Between a satellite's solar wing and the gimbal that tilts it, this part spreads the drive's 21 N m over the wing's width. Measured from the tilt axis, the wing is a bonded panel 1150 mm wide with a 20 mm core; its skins begin at 85 mm and its honeycomb at 145, and its front lies 12 mm behind the axis. Eight 3 mm vents in the back skin stand 115 mm from the axis, in a row 142 mm apart and centred on the wing's middle. Two lugs, one driven and one on a free bearing, stand 90 to 102 mm either side of the middle, with feet that bolt to the back by M6 threads at ±34 mm from the axis, 128 and 172 mm out; between the lugs the gimbal sweeps a radius of 80 mm. The annual need is 70.

The torque comes in at the small foot of the driven lug and has to leave along 1150 mm of thin skin. A plate that widens from the lugs to the full wing does this without joints, so I mill it from 6061-T6, 20 mm thick like the wing's core.

A strip of 60 mm, from 85 to 145 mm, is laid on the back skin, and the front skin is bonded over it. From there each side tapers to an arm beside the gimbal with four M6 holes. The opening between the arms is 206 mm wide, 1 mm clear of each lug, and ends 81 mm from the axis; as the plate also lies 12 mm behind the axis, the gimbal passes by about 2 mm.

The load is small for such a plate, so the back is pocketed down to a 2 mm front: eight pockets in the bonded strip and one triangle in each taper. The rims and ribs between them keep the full height and carry the adhesive. The back skin closes the eight, so each lies under one of its vents, which lets the air out during the ascent.

The model, in build123d:

```python
"""Wing root. x runs from the tilt axis to the wing's tip, y along that axis from the wing's middle; z = 0 is the plate's front, 12 mm behind the axis."""

from build123d import *

FLOOR_T = 2
WING_W = 1150
WING_CORE = 20
WING_START, ROOT_TAIL, ROOT_LAP, ROOT_TAPER = 85, -80, 60, (400, 150)  # the first two from the tilt axis; then the bonded strip's length, and the taper's half widths
ROOT_BOLTS = [(x, y) for x in (-34, 34) for y in (128, 172)]
ROOT_POCKET = [(-36, 198), (77, 198), (77, 370)]  # in the back of each taper
LAP_POCKETS = [(WING_START + ROOT_LAP / 2, 142 * (i - 3.5)) for i in range(8)]
LUG_Y = 90
LUG_T = 12
CLEAR = {2.5: 2.9, 3: 3.4, 4: 4.5, 5: 5.5, 6: 6.6, 8: 9}
DOWN = (0, 0, -1)
ON_BASE = (Align.CENTER, Align.CENTER, Align.MIN)


def outline(points, radius=0, plane=Plane.XY):
    with BuildSketch(plane) as sketch:
        turn = sum(a[0] * b[1] - a[1] * b[0] for a, b in zip(points, points[1:] + points[:1]))
        Polygon(*(points if turn > 0 else points[::-1]), align=None)
        if radius:
            fillet(sketch.vertices(), radius)
    return sketch.sketch


def drill(spots, way, d, depth):
    with Locations(*[Plane(spot, z_dir=way) for spot in spots]):
        Cylinder(d / 2, depth, align=ON_BASE, mode=Mode.SUBTRACT)


ROOT_NOTCH, ROOT_END = LUG_Y + LUG_T + 1, WING_START + ROOT_LAP

half = [(WING_START - 4, ROOT_NOTCH), (ROOT_TAIL, ROOT_NOTCH), (ROOT_TAIL, ROOT_TAPER[1]), (WING_START, ROOT_TAPER[0]), (WING_START, WING_W / 2), (ROOT_END, WING_W / 2)]
with BuildPart() as piece:
    extrude(outline(half + [(x, -y) for x, y in half[::-1]], 9), -WING_CORE)
    with BuildSketch(Plane.XY.offset(-FLOOR_T)):
        with Locations(*LAP_POCKETS):
            RectangleRounded(ROOT_LAP - 16, 132, 9)
        for side in (-1, 1):
            add(outline([(x, side * y) for x, y in ROOT_POCKET], 9))
    extrude(amount=-WING_CORE, mode=Mode.SUBTRACT)
    drill([(x, side * y, 0) for x, y in ROOT_BOLTS for side in (-1, 1)], DOWN, CLEAR[6], WING_CORE)

result = piece.part
```
